On the output shaft of a tiny gearmotor, this gear drives an acetal wheel with 17 teeth of module 0.4 and 20°, at 5.7 to 5.8 mm between centres, and slows it to about 0.65 of the shaft's speed. The shaft is 1.5 mm across with a flat 0.45 mm from its centre and fine ridges 0.04 mm high on its round side; from the gearbox's face, the gearbox's nose ends at 0.6 mm, the shaft's flat runs from 0.7 mm to the shaft's end at 3.3 mm, the wheel's teeth run from 1.45 to 3.65 mm, and a larger disc follows there, which can drift 0.15 mm inward. The gear also passes through a 6.2 mm hole. It carries 7 mN·m, or 18 at a stall, without grease, and 10,000 are needed a year.

Eleven teeth give the ratio: 11/17 = 0.65. So few teeth would be undercut at 20°, so the profile is shifted outward by 0.35 of the module, which keeps their roots thick. The tips then measure 5.5 mm and pass the 6.2 mm hole.

PA6 runs well dry against acetal, and it gives a little when pressed on a shaft. It is moulded, with teeth and bore in the same mould half so that they run true.

The gear is 2.6 mm long. Set 0.1 mm from the nose, it ends 0.35 mm short of the disc, or 0.2 mm when the disc drifts in.

The D-shaped bore is 0.015 mm tight. The ridges hold the gear on and the flat carries the torque.

At a stall the teeth take 18 / 2.2 = 8.2 N over 1.85 mm of contact, about 37 MPa at the root; at 7 mN·m it is 14 MPa.

The model, in CadQuery:

```python
"""Pinion. z = 0 is its end toward the gearbox, with the bore's lead-in, 0.7 mm from the gearbox's face; +z points away from the gearbox."""

import math
import cadquery as cq

LEAD_IN = 0.3
MODULE = 0.4
PINION_TEETH, PINION_SHIFT, PINION_W, BACKLASH = 11, 0.35, 2.6, 0.04
SHAFT_D = 1.5
SHAFT_FLAT = 0.45
PINION_PRESS = 0.015


def gear_outline(teeth, shift=0.0):
    """Involute teeth of 20 degrees; one points along +x."""
    pressure, pitch = math.radians(20), MODULE * teeth / 2
    base, tip, root = pitch * math.cos(pressure), pitch + MODULE * (1 + shift), pitch - MODULE * (1.25 - shift)
    thick = MODULE * (math.pi / 2 + 2 * shift * math.tan(pressure)) - BACKLASH
    involute = lambda a: math.tan(a) - a
    half = lambda r: thick / (2 * pitch) + involute(pressure) - involute(math.acos(min(base / r, 1)))
    polar = lambda r, a: (r * math.cos(a), r * math.sin(a))
    radii = [base + (tip - base) * (k / 4) ** 1.5 for k in range(5)]
    outline = cq.Workplane("XY").moveTo(*polar(root, -half(base)))
    for k in range(teeth):
        a, step = k * math.tau / teeth, math.tau / teeth
        outline = (
            outline.lineTo(*polar(base, a - half(base)))
            .spline([polar(r, a - half(r)) for r in radii[1:]], includeCurrent=True)
            .threePointArc(polar(tip, a), polar(tip, a + half(tip)))
            .spline([polar(r, a + half(r)) for r in radii[-2::-1]], includeCurrent=True)
            .lineTo(*polar(root, a + half(base)))
            .threePointArc(polar(root, a + step / 2), polar(root, a + step - half(base)))
        )
    return outline.close()


def d_section(under=0.0):
    """The motor shaft's section, or a hole that much smaller."""
    radius, flat = (SHAFT_D - under) / 2, SHAFT_FLAT - under / 2
    y = math.sqrt(radius**2 - flat**2)
    return cq.Workplane("XY").moveTo(flat, -y).lineTo(flat, y).threePointArc((-radius, 0), (flat, -y)).close()


teeth, seat = gear_outline(PINION_TEETH, PINION_SHIFT), d_section(PINION_PRESS)
lead_in = cq.Workplane("XY").circle(SHAFT_D / 2 + 0.15).extrude(LEAD_IN, taper=45)
pinion = teeth.extrude(PINION_W).cut(seat.extrude(PINION_W)).cut(lead_in)

result = pinion
```
